Each curved door of a locked robot bay hangs on a shaft. This part joins the leaf's upper end to it, takes the lock bolt and ends the swing. Datum: hinge axis, seen from above, y forward.

- Shaft: hexagon 13 mm across flats, with an M4 cross thread along x; the part must go on from the front.
- Leaf: inner face of radius 197 mm about (−170, −55), then flat from x = −170 to x = −198. Snap hooks grip 14 mm behind it; a 2.9 mm peg enters at 54° from x, seen from that centre.
- Lock bolt: 6 mm, at (−122, 93).
- Magnet, 6 × 3 mm, at (−27.5, −39.3), for position switches.
- The door turns 100° clockwise, then meets a fixed 8 mm post at (−24, 41).
- Someone may knock the open leaf's edge, 245 mm from the hinge, with 100 N.
- Height available: 10 mm.
- 12,000 a year. The places above are for a right door; half of the parts go into left doors, its mirror image, turned upside down.

Everything lies in one plane, so this is a flat plate: 8 mm aluminium 6061, laser-cut, with only the holes in its edge and the fits drilled in a jig.

The hub is a fork. Its 13.3 mm slot slides over the hexagon from the front, and an M4 screw through the hub holds it there. From the hub a band 14 mm wide follows the leaf, so the hooks grip its inner edge. A 3 mm hole takes the peg.

The knock gives 100 × 0.221 = 22 N·m where the band leaves the hub. With a section modulus of 8 × 14² / 6 = 261 mm³, that is 85 MPa, against a yield of 276. The peg's hole leaves 5 mm of the thickness, but the lever there is only 0.14 m, so the stress is about the same. The peak in the whole part is an estimated 125 MPa, still to be tested.

A 16 mm wide arm carries the magnet and also meets the post, so one arm serves both. A tab holds an 8 mm eye, which lets the 6 mm bolt drop in with 1 mm all round.

CAD program (OpenSCAD, mm):

```openscad
// Door rib. The upper rib: an arm carries the magnet and meets the open stop, and a tab has the bolt's eye.

$fn = 96;
FRONT_FN = 720; // for the wide front corners
eps = 0.01;

function polar(radius, angle) = radius * [cos(angle), sin(angle)];

// How far a face at that angle strays over its depth.
function lean(depth, angle) = depth * tan(angle);

FAR = 600; // past every edge of a cover
WALL = 3; // of all covers
BOND = 0.1; // glue line
CLEAR_4 = 4.5; // clearance hole for an M4 thread
DRAFT = 0.6; // of the mouldings
REAR = -232;
FRONT = 250;
REAR_R = 90;
FRONT_R = 200;
SIDE_DRAFT = DRAFT; // the sides spread toward the front, so that the body shell leaves its mould
SHELL_END = 81; // where the sides end and turn into the front corners
JAMB_R = 60;
REAR_CORNER = [133, REAR + REAR_R];
SIDE_START = REAR_CORNER + polar(REAR_R, -SIDE_DRAFT);
SIDE_END = [SIDE_START.x + lean(SHELL_END - SIDE_START.y, SIDE_DRAFT), SHELL_END];
JAMB_CORNER = SIDE_END - polar(JAMB_R, -SIDE_DRAFT);
JAMB_ANGLE = asin((JAMB_CORNER.y - FRONT + FRONT_R) / (FRONT_R - JAMB_R));
FRONT_CORNER = JAMB_CORNER - polar(FRONT_R - JAMB_R, JAMB_ANGLE);
HINGE_ANGLE = 18;
HINGE_R = 179; // from the front corner
DOOR_MEET = 1.5;
HINGE = FRONT_CORNER + polar(HINGE_R, HINGE_ANGLE);
DOOR_RIB_T = 8;
RIB_W = 14;
RIB_ARM = 16;
RIB_TAB = 18;
RIB_PLAY = 0.3;
RIB_HUB = 24; // the hub's radius
RIB_SEAT = 23; // its flat for the screw's head
RIB_FILLET = 4;
LEAF_PULL = 54;
HOOK_NOSE = 3;
PEG_D = 3;
PEG_L = RIB_W + HOOK_NOSE; // a leaf's peg enters each rib before the hooks bend, and keeps it from slipping off them
PEG_AT = FRONT_CORNER - HINGE + polar(FRONT_R - WALL - BOND, LEAF_PULL);
SHAFT_AF = 13;
MAGNET_D = 6;
MAGNET_ANGLE = 235;
MAGNET_AT = polar(48, MAGNET_ANGLE); // from the hinge
BOLT_ANGLE = 72;
BOLT_EYE = 8;
BOLT_AT = FRONT_CORNER + polar(156, BOLT_ANGLE);
eye = BOLT_AT - HINGE;


// Outline of the body's front and its two round corners.
module front_plan(inset = 0) {
    hull()
        for (side = [-1, 1])
            translate([side * FRONT_CORNER.x, FRONT_CORNER.y])
                circle(FRONT_R - inset, $fn = FRONT_FN);
}

// In plan, all of the right door that lies ahead of the given angle round its front corner.
module front_wedge(angle, meet) {
    edge = FRONT_CORNER + polar(FAR, angle);
    polygon([[meet, FRONT_CORNER.y], FRONT_CORNER, edge, [edge.x, FAR], [meet, FAR]]);
}

// In plan, a band along the right door between two insets, about its hinge.
module door_band(outer, inner, start, meet) {
    translate(-HINGE)
        intersection() {
            difference() {
                front_plan(outer);
                front_plan(inner);
            }
            front_wedge(start, meet);
        }
}

module slot(from, to, width) {
    hull()
        for (at = [from, to])
            translate(at) circle(d = width);
}

module hub() {
    intersection() {
        circle(RIB_HUB);
        translate([-RIB_SEAT, -RIB_HUB]) square(2 * RIB_HUB);
        translate(-HINGE) front_plan(WALL + BOND);
    }
}

// Fills the corner between the hub and a neighbour that holds the point inside.
module hub_fillet(centre, inside) {
    difference() {
        polygon([[0, 0], centre, inside]);
        translate(centre) circle(RIB_FILLET);
    }
}

module arm_fillet() {
    off = RIB_ARM / 2 + RIB_FILLET;
    along = sqrt(pow(RIB_HUB + RIB_FILLET, 2) - pow(off, 2));
    rotate(MAGNET_ANGLE) hub_fillet([along, -off], [along, 0]);
}

module band_fillet() {
    reach = RIB_HUB + RIB_FILLET; // from the hinge
    swing = FRONT_R - WALL - RIB_W - RIB_FILLET; // from the front corner
    x = (pow(swing, 2) - pow(HINGE_R, 2) - pow(reach, 2)) / (2 * HINGE_R);
    centre = [x, sqrt(pow(reach, 2) - pow(x, 2))];
    corner = [-HINGE_R, 0];
    middle = FRONT_R - WALL - RIB_W / 2;
    rotate(HINGE_ANGLE)
        hub_fillet(centre, corner + (centre - corner) * middle / swing);
}

// The hexagon shaft, and the way in for it.
module fork() {
    af = SHAFT_AF + RIB_PLAY;
    rotate(30) circle(af / 2 / cos(30), $fn = 6);
    translate([-af / 2, -2 * RIB_HUB]) square([af, 2 * RIB_HUB]);
}

// Its fork slides onto the hexagon shaft from the front.
module outline() {
    difference() {
        union() {
            hub();
            door_band(WALL + BOND, WALL + RIB_W, HINGE_ANGLE, 3 * DOOR_MEET);
            slot([0, 0], MAGNET_AT, RIB_ARM);
            slot(eye, eye + polar(2 * RIB_W, BOLT_ANGLE), RIB_TAB);
            arm_fillet();
            band_fillet();
        }
        fork();
    }
}

module through_hole(at, d) {
    translate([at.x, at.y, -eps]) cylinder(d = d, h = DOOR_RIB_T + 2 * eps);
}

difference() {
    linear_extrude(DOOR_RIB_T) outline();

    // clamping screw
    translate([0, 0, DOOR_RIB_T / 2])
        rotate([0, -90, 0])
            cylinder(d = CLEAR_4, h = RIB_HUB);

    // leaf's peg
    translate([PEG_AT.x, PEG_AT.y, DOOR_RIB_T / 2])
        rotate([0, -90, LEAF_PULL])
            translate([0, 0, -eps])
                cylinder(d = PEG_D, h = PEG_L + eps);

    through_hole(MAGNET_AT, MAGNET_D + BOND);
    through_hole(eye, BOLT_EYE);
}
```
